This piece carries the services under a washer's chamber. x runs right from its left edge, y back from the cabinet's front corners, z up from two 25 mm cross tubes at y 28-53 and 385-410.

It carries:
- Electrics box, 88 x 180 mm, at x 65-153; two M4 screws from below at x 109, y 245 and 365.
- Air valve on an upright face at x 160; M4 at y 102.25 and 147.75, z 36.
- Drain pipe's bracket on an upright face at x 0; M4 at y 128 and 149, z 12.

Ties 4.8 mm wide hold:
- four lines along y, at x 12, 22, 32 and 42, y 166;
- a 16 mm bundle along y, at x 56, y 185;
- a lead along x, at x 40, y 78.

Behind y 173 the lines roll over the left edge whenever the tank is drawn out. Drips are possible. Yearly need: 3,000.

Everything here hangs on one flat deck with a few upright faces, so it is one sheet of 1.5 mm DC01, cut by laser, folded, and powder coated once it is welded to the tubes. It is 160 mm wide and laps each tube by about 19 mm.

The left edge does two jobs. Up to y 159 it is folded up 20 mm and takes the drain bracket. From y 173 it is folded down 20 mm, so that the moving lines roll over a bend and not over a cut edge. That flange ends 3 mm before the rear tube, at y 382. The tube leaves no room for it under the last 22 mm of the deck's left edge, which would be a plain cut edge on which a line can chafe: its upper corner is rounded to a radius of 0.5 mm before coating.

On the right, a tab 66 mm long and 46 high carries the valve. Valve and bracket get 5.4 mm holes for M4 clinch nuts, since nobody can hold a nut there later; the box's screws pass through 4.5 mm holes.

Five slots of 6 x 3 mm at 10 mm pitch tie four lines side by side, as neighbours share a slot. Two more pairs hold the bundle and the lead.

CAD program (CadQuery, mm):

```python
"""Service tray. The loops to tank and door roll on it, and beside them its edge is folded down. Origin: its left edge, on top of the cross tubes, under the cabinet's front corners."""

import math
import cadquery as cq

FRAME_SHEET = 1.5  # supports, cabinet front, tray, grate, tank ends
CLEAR = {3: 3.4, 4: 4.5, 5: 5.5, 6: 6.6, 8: 9, 10: 11, 12: 13.5}  # holes for screws
CLINCH_HOLE = {4: 5.4, 5: 6.4}
DEPTH = 438
SKIRT_Z = 660
FRAME_TUBE, FRAME_IN = 25, 40.5  # the cross tubes' axes from front and rear
RAIL_H = 20
LEG_TOP = SKIRT_Z + 2
FRAME_Z = LEG_TOP + RAIL_H + FRAME_TUBE / 2
DECK_Z = FRAME_Z + FRAME_TUBE / 2
TANK_Y = 240
DRAIN_AT = (-150, 27)
PIPE_GAP = 7
PIPE_BRACKET_IN = 6
PIPE_SCREWS, PIPE_SCREW_H = (14, 35), 12  # from the bracket's corner; over the cross tubes
TRAY_X, TRAY_W, TRAY_EDGE, TRAY_WALL, TRAY_WALL_L = 150, 160, 20, 46, 66
VALVE_Y, VALVE_Z = 125, 730
BOX_X = 215
BOX_Y = 305
BOX_D = 88
BOX_SCREWS = 120
SIDES = (-1, 1)
TIE_SLOT, TIE_BRIDGE = (6, 3), 10  # for ties 4.8 wide; from slot to slot
LANE_X, LANE_Y, LANES = 162, 166, 4  # the loops to the tank lie side by side on the tray: heater, probe, float, liquid
DOOR_LANE, PROBE_TURN = (206, 185), (190, 78)  # ties at the foot of the door cable's loop, and where the probe's lead turns back from it
TRAY_STEP = 14  # between the tray's raised edge and the lowered one beside the loops
TRAY_ROUND = 0.5  # radius on the left edge's upper corner, behind the lowered edge
AIR_VALVE_HX = 22.75  # mounting holes, each side of the middle
AIR_VALVE_HY = 13  # mounting holes, from the spool's axis towards the outlet
ELBOW_BODY = 22


def flange(x, y0, y1, t, depth, out, up=1):
    """A square flange with its bend, depth high outside, on the flat's edge at x from y0 to y1. It runs out to -x or +x, and up or down."""
    r, c = 2 * t, math.sqrt(0.5)

    def p(u, v):
        return (x + out * u, v if up > 0 else t - v)

    return (
        cq.Workplane("XZ", origin=(0, y1, 0))
        .moveTo(*p(0, 0))
        .threePointArc(p(r * c, r - r * c), p(r, r))
        .lineTo(*p(r, depth))
        .lineTo(*p(r - t, depth))
        .lineTo(*p(r - t, r))
        .threePointArc(p(t * c, r - t * c), p(0, t))
        .close()
        .extrude(y1 - y0)
    )


def holes(plane, origin, points, d, length=12):
    """Holes through a wall, each centred on its point."""
    return cq.Workplane(plane, origin=origin).pushPoints(points).circle(d / 2).extrude(length / 2, both=True)


def tie_slots(points, t, angle=90):
    """Slots for cable ties through the tray's flat; their long way is y, or x for angle 0."""
    return cq.Workplane("XY").pushPoints(points).slot2D(*TIE_SLOT, angle).extrude(t, both=True)


s, front = 2 * FRAME_SHEET, FRAME_IN - FRAME_TUBE / 4  # s: from the outside corner of a bend to the end of its flats
pipe_y = TANK_Y + DRAIN_AT[0] + ELBOW_BODY / 2 + PIPE_GAP + PIPE_BRACKET_IN
lowered_end = DEPTH - FRAME_IN - FRAME_TUBE / 2 - s  # the lowered edge stops before the rear tube

# The deck's end on the rear tube; its left edge can't be folded down there, so it is rounded for the lines
lap = (
    cq.Workplane("XY", origin=(s, lowered_end, 0))
    .box(TRAY_W - 2 * s, DEPTH - front - lowered_end, FRAME_SHEET, centered=False)
    .edges("|Y and <X and >Z")
    .fillet(TRAY_ROUND)
)

tray = (
    cq.Workplane("XY", origin=(s, front, 0))
    .box(TRAY_W - 2 * s, lowered_end - front, FRAME_SHEET, centered=False)
    .union(lap)
    .union(flange(s, front, LANE_Y - TRAY_STEP / 2, FRAME_SHEET, TRAY_EDGE, -1))
    .union(flange(s, LANE_Y + TRAY_STEP / 2, lowered_end, FRAME_SHEET, TRAY_EDGE, -1, up=-1))
    .cut(tie_slots([(LANE_X - TRAY_X + (k - 0.5) * TIE_BRIDGE, LANE_Y) for k in range(LANES + 1)], FRAME_SHEET))
    .cut(tie_slots([(DOOR_LANE[0] - TRAY_X + k * TIE_BRIDGE / 2, DOOR_LANE[1]) for k in SIDES], FRAME_SHEET))
    .cut(tie_slots([(PROBE_TURN[0] - TRAY_X, PROBE_TURN[1] + k * TIE_BRIDGE / 2) for k in SIDES], FRAME_SHEET, angle=0))
    .union(flange(TRAY_W - s, VALVE_Y - TRAY_WALL_L / 2, VALVE_Y + TRAY_WALL_L / 2, FRAME_SHEET, TRAY_WALL, 1))
    .cut(holes("YZ", (TRAY_W, 0, 0), [(VALVE_Y + k * AIR_VALVE_HX, VALVE_Z + AIR_VALVE_HY - DECK_Z) for k in SIDES], CLINCH_HOLE[4]))
    .cut(holes("YZ", (0, 0, 0), [(pipe_y + y, PIPE_SCREW_H) for y in PIPE_SCREWS], CLINCH_HOLE[4]))
    .cut(holes("XY", (0, 0, 0), [(BOX_X + BOX_D / 2 - TRAY_X, BOX_Y + k * BOX_SCREWS / 2) for k in SIDES], CLEAR[4]))
)

result = tray
```
